Two 45 mm slotted posts stand one behind the other at the front corner of a tall enclosure, with sliding doors running in front of them. This piece ties the posts together, closes the end of the doors' space and carries an emergency stop station.

Datum: the front post's front face, at the posts' foot; x to the rear, z up. The piece lies against the posts' side.
- Posts: 1,470 mm high, with slots for M5 nuts along x 22.5 and 67.5.
- Doors and their track fill x -77 to 0, from z -35 up to the posts' top. The doors' edges come right up to this piece, and a 7 kg door may be slid against it.
- Stop station: flat back, M4 threads 22 mm either side of x -40.5, z 100; two 4 mm cables enter it at the centre, side by side, from the doors' space.
- Hands touch the edges.
- 30 a year.

A flat plate does all three jobs. I cut it from 4 mm 5052 sheet, 160 mm wide and 1,510 mm high. It overlaps both posts' slots and reaches 80 mm forward, 3 mm past the track, and 40 mm below the posts' foot, so it covers the doors' lower edges.

The thickness comes from the screws. The doors come right up to the inner face, so the stop station's M4 screws, put in from that side, must lie flush. Their countersunk heads are 2.5 mm deep. The M5 screws into the posts are countersunk on the outside and need 3.1 mm. Both fit in 4 mm.

Seven M5 screws hold the plate, three in the front post and four in the rear one. A 14 mm hole passes the station's two cables, which are about 8.5 mm across side by side. Plain drilled rims would be sharp and could chafe them, so both are broken by 0.5 mm with a countersink, before the plate is painted.

The plate is laser-cut with 3 mm corners, its edges are broken by 0.3 mm on the router for the hands, and the holes are drilled in a jig. Then it is painted.

The model, in build123d:

```python
"""Near jamb."""

import math
from typing import NamedTuple
from build123d import *

NEAR = (0, -1, 0)
FAR = (0, 1, 0)
CUT = Mode.SUBTRACT
CLEAR = {3: 3.4, 4: 4.5, 5: 5.5, 6: 6.6, 8: 9}
HEADS = {
    "Cap": {3: (5.5, 3), 4: (7, 4), 5: (8.5, 5), 6: (10, 6), 8: (13, 8)},
    "Button": {3: (5.7, 1.65), 4: (7.6, 2.2), 5: (9.5, 2.75), 6: (10.5, 3.3), 8: (14, 4.4)},
    "Flat": {3: (6.72, 1.86), 4: (8.96, 2.48), 5: (11.2, 3.1), 6: (13.44, 3.72)},
    "Low": {3: (6, 0.8)},
}


class Screws(NamedTuple):
    """A pattern of like screws: where their heads bear, the way they point, and the thickness that they clamp."""

    kind: str
    d: int
    length: int
    grip: float
    way: tuple
    seats: list

    def mirrored(self, side=-1, about=0):
        if side > 0:
            return self
        return self._replace(way=(self.way[0], -self.way[1], self.way[2]), seats=[(x, 2 * about - y, z) for x, y, z in self.seats])

    def moved(self, dx=0, dy=0, dz=0):
        return self._replace(seats=[(x + dx, y + dy, z + dz) for x, y, z in self.seats])

    def planes(self):
        return [Plane(seat, z_dir=self.way) for seat in self.seats]


def pm(size, middle=0):
    return (middle - size, middle + size)


def grid(xs, ys, zs):
    xs, ys, zs = (v if isinstance(v, (list, tuple)) else [v] for v in (xs, ys, zs))
    return [(x, y, z) for x in xs for y in ys for z in zs]


FRAME_X, FRAME_Y = (-500, 465), (-148, 1682)
TABLE = 400
PROFILE = 45
SLOT_LIP = 3
ROOF = 1870
POST_XS = (FRAME_X[0] + PROFILE / 2, FRAME_X[0] + 1.5 * PROFILE, FRAME_X[1] - PROFILE / 2)
JAMB_X, JAMB_T = (-580, -420), 4
JAMB_SCREWS = Screws("Flat", 5, 12, JAMB_T + SLOT_LIP, FAR, grid(POST_XS[:2], FRAME_Y[0] - JAMB_T, (470, 1110, 1800)) + grid(POST_XS[1], FRAME_Y[0] - JAMB_T, 1460))
STOP_X = -540.5
STOP_Z = 500
STOP_SCREWS = Screws("Flat", 4, 10, JAMB_T, NEAR, grid(pm(22, STOP_X), FRAME_Y[0], STOP_Z))


def outline(points):
    """A face through corners (u, v) or (u, v, radius)."""
    if sum(a[0] * b[1] - b[0] * a[1] for a, b in zip(points, points[1:] + points[:1])) < 0:
        points = points[::-1]
    spots, ends, edges = [Vector(p[0], p[1]) for p in points], [], []
    for i, (corner, spot) in enumerate(zip(points, spots)):
        radius = corner[2] if len(corner) > 2 else 0
        back, on = (spots[i - 1] - spot).normalized(), (spots[(i + 1) % len(spots)] - spot).normalized()
        half = math.radians(back.get_angle(on)) / 2
        reach = radius / math.tan(half)
        ends.append((spot + back * reach, spot + on * reach))
        if radius:
            edges.append(Edge.make_three_point_arc(ends[-1][0], spot + (back + on).normalized() * (radius / math.sin(half) - radius), ends[-1][1]))
    edges += [Edge.make_line(a[1], b[0]) for a, b in zip(ends, ends[1:] + ends[:1]) if (a[1] - b[0]).length > 1e-6]
    face = Face(Wire(edges))
    return face if face.normal_at().Z > 0 else -face


def oblong(u, v, radius=0):
    return outline([(u[0], v[0], radius), (u[1], v[0], radius), (u[1], v[1], radius), (u[0], v[1], radius)])


def across(y):
    """The sketch plane (x, z) at y; extrude by a negative amount toward +y."""
    return Plane.XZ.offset(-y)


def prism(face, axis, span, mode=Mode.ADD):
    """A face in (y, z), (x, z) or (x, y), extruded over a span of the remaining axis."""
    plane = {"X": Plane.YZ.offset(min(span)), "Y": across(max(span)), "Z": Plane.XY.offset(min(span))}[axis]
    extrude(plane * face, abs(span[1] - span[0]), dir=plane.z_dir, mode=mode)


def rods(axis, places, d, span, mode=Mode.ADD):
    extrusions = [Pos(*place) * Face(Wire.make_circle(d / 2)) for place in places]
    prism(Compound(extrusions), axis, span, mode)


def holes(axis, places, d, span):
    rods(axis, places, d, span, CUT)


def spun(points):
    """A solid of revolution about z through (radius, z)."""
    return Solid.revolve(Plane.XZ * outline(points), 360, Axis.Z)


def bore(planes, points):
    tool = spun(points)
    add([plane.location * tool for plane in planes], mode=CUT)


def lead_ins(places, way, d, size=0.5):
    """Chamfers at the mouths of bores that run that way."""
    bore([Plane(place, z_dir=way) for place in places], [(0, 0), (d / 2 + size, 0), (d / 2, size), (0, size)])


def clearance(*patterns, sink=0):
    """Clearance holes, countersunk for flat heads; sink: the depth of a counterbore above the head's seat."""
    for s in patterns:
        r, head = CLEAR[s.d] / 2, HEADS[s.kind][s.d][0] / 2
        mouth = [(0, 0), (head, 0), (r, head - r)] if s.kind == "Flat" else [(0, -sink), (head + 0.5, -sink), (head + 0.5, 0), (r, 0)] if sink else [(0, 0), (r, 0)]
        bore(s.planes(), mouth + [(r, s.grip), (0, s.grip)])


def on_axis(s, at=(0, 0, 0)):
    """A pattern as seen from the origin of a piece that stands at a place."""
    return s.moved(-at[0], -at[1], -at[2])


side = -1

with BuildPart() as plate:
    with BuildSketch(Plane.XZ):
        add(oblong((JAMB_X[0] - FRAME_X[0], JAMB_X[1] - FRAME_X[0]), (-40, ROOF - TABLE), 3))
    extrude(amount=-side * JAMB_T)
    corner = (FRAME_X[0], FRAME_Y[0], TABLE)
    clearance(on_axis(JAMB_SCREWS, corner).mirrored(-side))
    if side < 0:
        clearance(on_axis(STOP_SCREWS, corner))
        holes("Y", [(STOP_X - corner[0], STOP_Z - corner[2])], 14, pm(JAMB_T))
        for y, way in ((0, NEAR), (-JAMB_T, FAR)):  # sharp rims could chafe the stop station's cables
            lead_ins([(STOP_X - corner[0], y, STOP_Z - corner[2])], way, 14)

result = plate.part
```
